Four quadcopter arms meet in the middle of the frame, clamped between two flat plates. Their roots butt along two seams that cross at right angles at the centre. Design the piece that fills the crossing. It has to space the plates there and stop any root that a crash drives inward.

- The roots are nominally 5 mm thick. The four in one kit come from one sheet, but sheets differ.
- An M3 screw through the centre comes from below and clamps with about 830 N.
- The roots will be cut to follow your outline at 0.2 mm clearance. Keep within 13 mm of the centre along the seams, and within 8 mm on the diagonals, where other screws pass.
- The lower plate is 3 mm thick and may be recessed by up to 1 mm.
- The upper plate has a 4.5 mm hole at the centre for the screw's press nut. Two slots, 3.5 mm wide and 11 mm long, lie square across one seam, 7.5 mm to either side of the centre.

The piece must not turn. Quantity: 1,500 a year.

A round spacer would stop the roots but could turn. I use a four-pointed star. Its points run out along the seams, 20.8 mm from tip to tip, so every root faces two flanks. At the waist it reaches 5.8 mm from the centre, inside the diagonal limit.

The star is 6 mm high: 5 mm between the plates and 1 mm down in the lower plate's recess, which stops it turning.

Height is the critical size, because star and roots share one clamp. If they differ, the plates bend as the screws are tightened. So the piece is faced from 8 mm phenolic laminate to the measured thickness of its kit's arms plus the recess, within 0.05 mm, and then routed. The recess is cut 1 mm deep from the lower plate's upper face, also within 0.05 mm, because an error there lifts or drops the star just as much. The star has roughly 180 mm² of face, but the upper plate's hole and slots leave only about 140 mm² of it bearing. There 830 N presses at about 6 MPa, which phenolic laminate carries easily. The 3.2 mm hole opens to 3.8 mm on the underside, to lead the screw in.

The model, in FreeCAD:

```python
"""Root key. A four-pointed star that spaces the plates and stops each arm root; drawn with its underside up"""

import math
import FreeCAD as App
import Part
from FreeCAD import Vector

ARM_T = 5  # the four arms of a kit come from one sheet
M3_CLEAR = 3.2
LEAD_IN = 0.3
M3_MOUTH_D = M3_CLEAR + 2 * LEAD_IN  # on the side that the screw comes from
KEY_REACH, KEY_WAIST, KEY_TIP_R, KEY_WAIST_R = 12, 4, 1.3, 3
KEY_SEAT = 1


def outline(corners):
    """The face inside a polygon whose corners are rounded, each to its own radius."""
    points = [p for p, radius in corners]
    bends = []
    for k, (p, radius) in enumerate(corners):
        back, ahead = (points[k - 1] - p).normalize(), (points[(k + 1) % len(points)] - p).normalize()
        half = back.getAngle(ahead) / 2
        reach, rise = radius / math.tan(half), radius / math.sin(half) - radius
        bends.append((p + back * reach, p + (back + ahead).normalize() * rise, p + ahead * reach))
    edges = []
    for bend, following in zip(bends, bends[1:] + bends[:1]):
        edges.append(Part.Arc(*bend).toShape())
        edges.append(Part.LineSegment(bend[-1], following[0]).toShape())
    return Part.Face(Part.Wire(edges))


def key_star():
    quarter = [(Vector(KEY_REACH, 0, 0), KEY_TIP_R), (Vector(KEY_WAIST, KEY_WAIST, 0), KEY_WAIST_R)]
    return outline([(App.Rotation(Vector(0, 0, 1), turn).multVec(p), r) for turn in range(0, 360, 90) for p, r in quarter])


part = key_star().extrude(Vector(0, 0, ARM_T + KEY_SEAT))
part = part.cut(Part.makeCylinder(M3_CLEAR / 2, ARM_T + KEY_SEAT))
part = part.cut(Part.makeCone(M3_CLEAR / 2, M3_MOUTH_D / 2, LEAD_IN, Vector(0, 0, ARM_T + KEY_SEAT - LEAD_IN)))

result = part
Part.show(result)
```
